- Each of four tie rods that hold a probe's body together ends at the tail in one of these.
- Datum: the face it stands on, a flat flange. An M4 × 12 countersunk screw comes up through 7 mm of plate and flange, so 5 mm of it stands out.
- The rod is 5 mm with an M5 thread, comes from above on the same axis, and its end must stand 13 mm above the datum.
- A wall rises 6 mm to one side of the axis, and the flange ends 4.5 mm to the other.
- Tension: up to 505 N, from preload and a share of the rope's pull.
- It must be held from turning while the screw is tightened.
- Damp air, −10 to 60 °C. 80 a year.

The part is a long nut with a different thread at each end. Hexagon bar, 8 mm across flats, gives the fitter a grip for a spanner without any milling. With a flat toward the wall it clears by 2 mm, and it stays 0.5 mm inside the flange's edge.

I saw it to 23 mm, face both ends to bring it to 22 mm, then drill and tap it from each end. The lower end has 8 mm of M4, more than the 5 mm that the screw reaches. The upper end has 10 mm of M5, and the rod enters by 9 mm, which puts its end at 13 mm.

The thinnest wall is beside the M5 thread, (8 − 5) / 2 = 1.5 mm. The section there is about 36 mm², so 505 N gives 14 MPa. Stainless 303 suits the damp and cuts well on the lathe.

CAD program (OpenSCAD, mm):

```openscad
// Rod foot.

$fn = 96;

ROD_D = 5;
FOOT_AF = 8;
FOOT_L = 22;
FOOT_THREAD_L = 10;
FOOT_SCREW_D = 4;

eps = 0.01;

// Hole from the top face down
module top_hole(d, depth) {
    translate([0, 0, FOOT_L - depth])
        cylinder(d = d, h = depth + eps);
}

module foot() {
    difference() {
        cylinder(r = FOOT_AF / 2 / cos(30), h = FOOT_L, $fn = 6);
        translate([0, 0, -eps])
            cylinder(d = FOOT_SCREW_D, h = FOOT_THREAD_L - 2 + 2 * eps);
        top_hole(4.2, FOOT_THREAD_L + 4);
        top_hole(ROD_D, FOOT_THREAD_L + 1);
    }
}

foot();
```
